Lower barrel of a pipette: it holds the disposable tip, the piston seal and the air passage. Heights in mm from its lower end.

- Tip: bore 5.2 at the mouth, narrowing 0.07 per mm; seats 7 deep with 0.04 interference.
- Frame above: M16 × 1 internal thread, 7.5 deep, lower face at 97.
- Handle rim at 86; a spanner must reach the part below it.
- Ejector sleeve slides outside: bore Ø5.8 at 8.8, Ø8.0 at 71.6; moves down 6.5. Its oval rim, about 17 to 19 across inside, needs an upper stop at 94.5.
- Piston Ø2.5: end at 65.5, going down to 52.
- O-ring 2.4 × 1.5, resting at 75, in a groove 1.7 high.
- Bush: flange Ø9.3 seated at 78.2, nose Ø4.85 reaching 1.5 lower. Ø9 spring above.
- 50 N upward at the tip.
- Steam at 121 °C.
- 30,000 a year.

PVDF bears the steam and takes threads. The part is moulded in one piece, with no parting line on the tip taper or in the seal groove.

- **Tip end:** Ø4.75, from 5.2 − 7 × 0.07 + 0.04, with a short lead-in and the tip's own taper for 10 mm. At the tip's mouth, 7 mm up, 50 N on 17.7 mm² is 2.8 MPa.
- **Shaft:** widens to Ø7.6 and leaves the sleeve about 0.2 mm a side.
- **Air passage:** about Ø2.2 near the tip, drafted to Ø3.3 at the seal. The piston keeps 0.2 mm a side at its lowest point.
- **Seal groove:** Ø5.05, which leaves the 1.5 mm cord 1.275 mm, a 15 % squeeze.
- **Recess:** Ø9.5 above the groove, for bush and spring.
- **Outside:** a 12 mm hexagon just below the handle rim, and an Ø18 flange, 2.5 mm thick. The flange seats on the frame and stops the sleeve.

The model, in CadQuery:

```python
"""Tip cone."""

import cadquery as cq
from math import cos, radians, tan

draft = 0.5
slope = tan(radians(draft))
tip_length = 50
tip_seat = 7
taper, taper_length, cone_end_d = 0.07, 10, 4.75
cone_lead_in = (0.4, 0.7)
cone_z = tip_length - tip_seat
handle_z = 129
core_z = 140
gland_z = 118
cone_thread = 16
thread_l = 7.5
nose_h = 1.5
air_bore = 3.3
gland_d = 5.05
gland_h = 1.7
recess_d = 9.5
shaft_d, barrel_d, flange_d, flange_t, hexagon_af = 7.6, 14.2, 18, 2.5, 12
bush_z = gland_z + gland_h + nose_h


def profile(*points):
    """Half section of a round piece, from corners (radius, height) or (radius, height, fillet)."""
    corners = [point[:2] for point in points]
    section = cq.Sketch().polygon(corners + corners[:1])
    for r, z, radius in (point for point in points if len(point) > 2):
        section = section.reset().vertices(cq.selectors.NearestToPointSelector((r, z, 0))).fillet(radius)
    return section.reset()


gland, floor, seat, top = gland_z - cone_z, bush_z - cone_z, core_z - cone_z, core_z + thread_l - 1 - cone_z
barrel, hub, r, (nose_in, nose_l) = handle_z - cone_z, hexagon_af / 2 - 0.2, recess_d / 2, cone_lead_in
throat = air_bore / 2 - (gland - taper_length) * slope
hexagon_top = hexagon_af - 0.04
hexagon_bottom = hexagon_top - 2 * (barrel - floor) * slope

hexagon = (
    cq.Workplane("XY", origin=(0, 0, floor))
    .polygon(6, hexagon_bottom / cos(radians(30)))
    .workplane(offset=barrel - floor)
    .polygon(6, hexagon_top / cos(radians(30)))
    .loft(ruled=True)
)
body = cq.Workplane("XZ").placeSketch(profile(
    (0, 0), (cone_end_d / 2 - nose_in, 0), ((cone_end_d + taper * nose_l) / 2, nose_l), ((cone_end_d + taper * taper_length) / 2, taper_length),
    (shaft_d / 2, gland - 2.5, 3), (shaft_d / 2 + 0.9, gland + 0.5), (hub, floor - 1), (hub + 0.1, barrel),
    (barrel_d / 2, barrel), (barrel_d / 2 + 0.15, seat - flange_t, 0.3), (flange_d / 2, seat - flange_t), (flange_d / 2, seat), (cone_thread / 2, seat),
    (cone_thread / 2, top - 0.6), (cone_thread / 2 - 0.6, top), (0, top),
)).revolve(360, (0, 0, 0), (0, 1, 0))
bore = cq.Workplane("XZ").placeSketch(profile(
    (0, 0), (throat + taper_length * slope, 0), (throat, taper_length), (air_bore / 2, gland, 0.1),
    (gland_d / 2, gland), (gland_d / 2, gland + gland_h + 0.3), (gland_d / 2 + 0.6, floor), (r, floor), (r + 0.15, seat - 1),
    (cone_thread / 2 - 2, seat + 0.5), (cone_thread / 2 - 1.9, top), (0, top),
)).revolve(360, (0, 0, 0), (0, 1, 0))
cone = hexagon.union(body).cut(bore)

result = cone
```
